It closes the dry motor housing of a pool robot from below, at 3 m depth (0.03 N/mm²); 20,000 are needed a year. Origin: below the drive shafts on the centre line, at the housing's rim; x aft. The housing's opening is x −31 to 143, y ±114; the seal's line is 4.6 outside. Its pilot holes, like the hull's for 4.2 mm thread-forming screws, are at x −25, 27, 80 and 133, y ±125, and at x −42 and 154, y ±32.8 and ±93.6. The hull's opening round it spans x −47.5 to 159.5, y ±130.5 (±149.5 within x ±33); its pilot holes are at (−44, ±142) and (152, ±140). Holes of 5.06 mm (slots at −y) in housing (48, ±124.6) and hull (48, ±141) must align, for the gears' sake. Housing walls reach the rim at y ±36.6, x 50 to 84. A 63 mm motor slants at 30 degrees, 8.3 above the rim at x = 66, and wants support. A keyed M8 light pipe goes at (116.5, −99).

Inside the seal's line the water pushes with 0.03 × 183 × 237 = 1,300 N. A flat 3 mm plate would bow and leave the seal, so ribs 5 mm high cross it inside and five skids 4 mm deep run lengthwise outside. The housing's inner walls prop it in the middle. The ribs end 3 mm inside the opening, which leaves the seal a flat face.

I mould it in glass-filled PBT, stiff and little changed by water. The plate is 219 × 298 mm, so that one piece takes both rings of screws, in 4.6 mm holes. Within x ±33 it ends 0.5 mm short of the hull's opening on each side; the hull floods anyway, so these slits do no harm.

Four hollow pegs, 5 mm across, stand on the same moulding: two enter the housing and two the hull. The gears' alignment then depends on one part and not on screws in clearance holes. A cross wall, cut to the motor's slanting flank, makes a saddle under its tail. A flat in the light pipe's hole keeps the pipe from turning with its nut.

CAD program (build123d, mm):

```python
"""Block cover."""

import math
from functools import cache
from build123d import *

WALL = 3
DRAFT = 1
CLEAR = 4.6
FLOOR_Z = 39
BLOCK_SCREWS = ((-44, 142), (152, 140))
CASE_X0 = -34
CASE_X1 = 146
CASE_Y = 117
CASE_SCREW_OUT = 8  # from the wall
PEG_X, PEG_D, CASE_PEG_Y, CHASSIS_PEG_Y = 48, 5, 124.6, 141  # on the cover, they set the drive gears' centres
COVER_RIBS_X, SADDLE_X = (-10, 20, 100, 131), 66
PUMP_X, PUMP_Z, PUMP_TILT = 122, 116, 30  # middle of the motor's face
PUMP_D = 63
PUMP_L = 95
PIPE_D = 8
KEY_FLAT = 0.8
BOARD_X = 87
BOARD_Y = -75
LAMP = (29.5, 24)  # on the board


def slope(degrees):
    return math.tan(math.radians(degrees))


def polar(r, degrees):
    return r * math.cos(math.radians(degrees)), r * math.sin(math.radians(degrees))


def sides(points):
    """A polygon as straight runs."""
    return [[p] for p in points]


def oblong(x0, x1, y0, y1):
    return sides([(x0, y0), (x1, y0), (x1, y1), (x0, y1)])


def outline(runs, z=0, grow=0, r=0, at=Plane.XY):
    """A closed wire at height z of a plane: each run is a spline, and lines join the runs. It is grown outward, and its corners are rounded by r."""
    flat = [Vector(p) for run in runs for p in run]
    turn = math.copysign(1, sum(a.cross(b).Z for a, b in zip(flat, flat[1:] + flat[:1])))
    out = [(b - a).normalized().cross(Vector(0, 0, turn)) for a, b in zip(flat[-1:] + flat[:-1], flat)]
    grown = iter(p + (a + b) * (grow / (1 + a.dot(b))) + Vector(0, 0, z) for p, a, b in zip(flat, out, out[1:] + out[:1]))
    moved = [[next(grown) for _ in run] for run in runs]
    steps = lambda run: [sum(math.dist(a, b) for a, b in zip(run[:k], run[1:])) for k in range(len(run))]
    if len(runs) == 1 and not r:
        points, way = moved[0], (moved[0][1] - moved[0][0]).normalized() + (moved[0][0] - moved[0][-1]).normalized()
        return at * Wire([Edge.make_spline([*points, points[0]], [way.normalized()] * 2, parameters=steps([*runs[0], runs[0][0]]), scale=False)])
    edges = []
    for run, points, following in zip(runs, moved, moved[1:] + moved[:1]):
        if len(run) > 1:
            edges.append(Edge.make_spline(points, parameters=steps(run)))
        edges.append(Edge.make_line(points[-1], following[0]))
    wire = Wire(edges)
    return at * (Face(wire).fillet_2d(r, wire.vertices()).outer_wire() if r else wire)


def prism(runs, z0, z1, draft=0, grow=0, r=0, at=Plane.XY, true_at=None):
    """An outline drawn from z0 to z1, widening by the draft toward z1; it has its own size at true_at, or else at z0."""
    if not draft:
        return Solid.extrude(Face(outline(runs, z0, grow, r, at)), at.z_dir * (z1 - z0))
    widen = lambda z: slope(draft) * (z - (z0 if true_at is None else true_at)) * math.copysign(1, z1 - z0)
    return Solid.make_loft([outline(runs, z, grow + widen(z), r, at) for z in (z0, z1)], ruled=True)


def turned(profile, at=Plane.XY):
    """A profile (radius, height) turned about a plane's normal."""
    return at * Solid.revolve(Face(Wire.make_polygon([(r, 0, z) for r, z in profile])), 360, Axis.Z)


def post(d, z0, z1, draft=0, x=0, y=0, at=Plane.XY):
    """A round post or hole, d across at z0, widening by the draft toward z1."""
    return at * (Pos(x, y) * turned([(0, z0), (d / 2, z0), (d / 2 + slope(draft) * abs(z1 - z0), z1), (0, z1)]))


def pump_plane(s=0):
    """Square to the pump's axis, s from the motor's face; its X points down and back."""
    (c, h) = polar(1, PUMP_TILT)
    return Plane((PUMP_X + s * c, 0, PUMP_Z + s * h), (h, 0, -c), (c, 0, h))


def pairs(spots):
    """Each (x, y, ...) on the left and on the right."""
    return [(x, s * y, *rest) for x, y, *rest in spots for s in (-1, 1)]


def d_bore(d, flat, z0, z1, draft=0):
    """A shaft or hole with a flat toward +X."""
    return post(d, z0, z1, draft) - prism(oblong(flat - d / 2, d, -d, d), z0, z1, -draft)


def case_screws():
    x0, x1, y = CASE_X0 - CASE_SCREW_OUT, CASE_X1 + CASE_SCREW_OUT, CASE_Y + CASE_SCREW_OUT
    return pairs([(-25, y), (27, y), (80, y), (133, y), *((x, k * CASE_Y / 5) for x in (x0, x1) for k in (1.4, 4))])


def pump_can(grow):
    return post(PUMP_D + 2 * grow, -PUMP_L - 2, 0, at=pump_plane())


def lamp_spot():
    """Under the board's status lamp."""
    return BOARD_X + LAMP[0], BOARD_Y - LAMP[1]


def cover_plan():
    return oblong(CASE_X0 - 20, CASE_X1 + 19, -149, 149)


@cache
def make_block_cover():
    """It closes the housing and, but for slits of 0.5 mm at y = ±149 within x ±33, the hull's opening round it. Z points up, and the housing's rim, the brief's origin, is at z = 39 (FLOOR_Z)."""
    with BuildPart() as cover:
        add(prism(cover_plan(), FLOOR_Z - WALL, FLOOR_Z, r=8))
        with BuildSketch(Plane.XY.offset(FLOOR_Z - WALL)):
            with Locations(((CASE_X0 + CASE_X1) / 2, 0)):
                with GridLocations(1, 44, 1, 5):
                    Rectangle(CASE_X1 - CASE_X0, 2.4)
        extrude(amount=-4, taper=2)  # skids
        with BuildSketch(Plane.XY.offset(FLOOR_Z)):
            with Locations(*[(x, 0) for x in COVER_RIBS_X]):
                Rectangle(2.4, 2 * CASE_Y - 12)
            with Locations(*pairs([(x, 75) for x in (47, 74)])):
                Rectangle(2.4, 72)
        extrude(amount=5, taper=2)  # ribs against the water's pressure
        with Locations(*[(x, y, FLOOR_Z) for x, y in (*case_screws(), *pairs(BLOCK_SCREWS))]):
            Hole(CLEAR / 2, WALL + 1)
        add(prism(oblong(SADDLE_X - 1.3, SADDLE_X + 1.3, -27, 27), FLOOR_Z, FLOOR_Z + 20, -DRAFT) - pump_can(0.05))  # a saddle under the pump motor's tail
        with Locations(*pairs([(PEG_X, y, FLOOR_Z) for y in (CASE_PEG_Y, CHASSIS_PEG_Y)])):
            add(turned([(1, 0), (PEG_D / 2, 0), (PEG_D / 2 - 0.04, 3), (PEG_D / 2 - 0.7, 4.5), (1.1, 4.5)]))
        add(Pos(*lamp_spot()) * d_bore(PIPE_D + 0.3, PIPE_D + 0.25 - KEY_FLAT, FLOOR_Z - WALL, FLOOR_Z), mode=Mode.SUBTRACT)
    return cover.part


result = make_block_cover()
```
